Two side plates form the frame of an artificial finger, above a 17 mm thick stump. Please design the thumb-side one, 120 a year. Datum is the knuckle pin; x runs to the tip, y away from the palm. Its inner face lies 5.8 mm from the finger's middle plane.

Interfaces:
- knuckle pin at (0, 0), fixed, 3.2 mm end
- middle joint at (76, 0), turning on a 4 mm shoulder
- cross pin at (79.3, 4.3), fixed, 2.7 mm end
- a 3 mm stop pin at (0.5, 5.8), which this plate must meet when the finger is straight
- a sliding shoe, 7.5 × 5.4 × 1.5 mm, whose centre travels along y = 10 from x = 28 to 54

The stump's centre line runs 19 mm below the shoe, at its ring. In the worst grip the shoe pushes with 76 N and the middle joint carries about 160 N. Neighbouring fingers are 25 mm apart, so width is precious.

Width is scarce, so the strut is flat 1.5 mm sheet and gets its stiffness from depth. Hard-rolled 301 stainless has the yield for that and stands up to sweat. The outline is laser-cut, the pivot holes are reamed and the slot is milled.

The profile arches up from the knuckle to the shoe's line, runs straight there, then curves down to the middle joint past the stump's end. The slot is 5.6 mm high, which gives the shoe 0.2 mm of play. Along the straight run 2.0 mm of steel remains below it and 1.7 mm above. The shoe's flat sole presses on the slot with 76 / (4.5 × 1.5) = 11 MPa.

A hollow of 1.5 mm radius in the shoulder cradles the stop pin, so the stop has area contact. The two fixed pins' holes are countersunk on the outer face, where their ends are peened flush.

The model, in CadQuery:

```python
"""Left strut."""

import math
import cadquery as cq

STRUT_LONG = 76
NOSE_ARM, NOSE_ANGLE = 5.4, 52  # on the outer struts
STRUT_T = 1.5
SLIDE_FROM, SLIDE_TO, SLOT_Y, SLOT_R = 28, 54, 10, 1.5  # the ring's travel in the outer struts: the stump's whole stroke, and some to spare at each end
SHOE_LONG = 7.5
SHOE_HIGH = 5.4
SHOE_PLAY = 0.2
STRUT_BELLY = [(15.3, 8.4, -5.5), (25.7, 8.8, 3.6), (61, -2.8, -8)]  # the lower edge: arch, rail and second arc, as centres and radii
STRUT_BACK = [(73.8, 5.9, -2), (56.5, 7, 7.5), (33.5, 18.5, -4), (17.5, 8, 12)]  # the upper edge: second arc, notch and arch
EYE_R = 3.4
JOINT_EYE_R = 3.4
SMALL_EYE_R = 2.7
MAIN_PIN = (4, 3.2)
NOSE_PIN = (3.5, 2.7)
PEEN_DEEP = 0.5
LEAD_IN = 0.3
STOP_PIN = (3, 14)
STOP_ARM, STOP_ANGLE = 5.8, 85  # the struts' shoulders cradle the stop pin when the finger is straight
SLOT_FROM = SLIDE_FROM - SHOE_LONG / 2
SLOT_TO = SLIDE_TO + SHOE_LONG / 2
SLOT_HIGH = SHOE_HIGH + SHOE_PLAY


def polar(radius, degrees):
    return complex(radius * math.cos(math.radians(degrees)), radius * math.sin(math.radians(degrees)))


def heading(point):
    return math.degrees(math.atan2(point.imag, point.real))


def xy(point):
    return point.real, point.imag


NOSE = polar(NOSE_ARM, NOSE_ANGLE)


def tangent(a, b):
    """The straight from one station to the next. A station is x, y and a radius: + turns left round it, - right."""
    start, end = complex(*a[:2]), complex(*b[:2])
    span = abs(end - start)
    way = (end - start) / span * polar(1, -math.degrees(math.asin((b[2] - a[2]) / span)))
    return start - 1j * way * a[2], end - 1j * way * b[2], way


def outline(stations):
    """The closed path round the stations."""
    ends = stations[1:] + stations[:1]
    runs = [tangent(a, b) for a, b in zip(stations, ends)]
    path = cq.Workplane("XY").moveTo(*xy(runs[0][0]))
    for (_, end, way), (onward, _, next_way), (x, y, radius) in zip(runs, runs[1:] + runs[:1], ends):
        side = math.copysign(1, radius)
        turn = side * (heading(next_way / way) * side % 360)
        centre = complex(x, y)
        middle = centre + (end - centre) * polar(1, turn / 2)
        path = path.lineTo(*xy(end)).threePointArc(xy(middle), xy(onward))
    return path.close()


STOP = polar(STOP_ARM, STOP_ANGLE)
STRUT_LINE = [(0, 0, EYE_R), *STRUT_BELLY, (STRUT_LONG, 0, JOINT_EYE_R), (*xy(STRUT_LONG + NOSE), SMALL_EYE_R), *STRUT_BACK, (*xy(STOP), -STOP_PIN[0] / 2)]
STRUT_SPIGOTS = [(0j, MAIN_PIN[1]), (STRUT_LONG + NOSE, NOSE_PIN[1])]

slot = (
    cq.Workplane("XY")
    .box(SLOT_TO - SLOT_FROM, SLOT_HIGH, STRUT_T, centered=(True, True, False))
    .edges("|Z")
    .fillet(SLOT_R)
    .translate(((SLOT_FROM + SLOT_TO) / 2, SLOT_Y, 0))
)

strut = outline(STRUT_LINE).extrude(STRUT_T).cut(slot)
for point, d in STRUT_SPIGOTS:
    strut = (
        strut.faces(">Z")
        .workplane(origin=(0, 0, 0))
        .pushPoints([xy(point)])
        .cskHole(d, d + 2 * PEEN_DEEP, 90)
    )
strut = (
    strut.faces(">Z")
    .workplane(origin=(0, 0, 0))
    .pushPoints([(STRUT_LONG, 0)])
    .cskHole(MAIN_PIN[0], MAIN_PIN[0] + 2 * LEAD_IN, 90)
)

result = strut
```
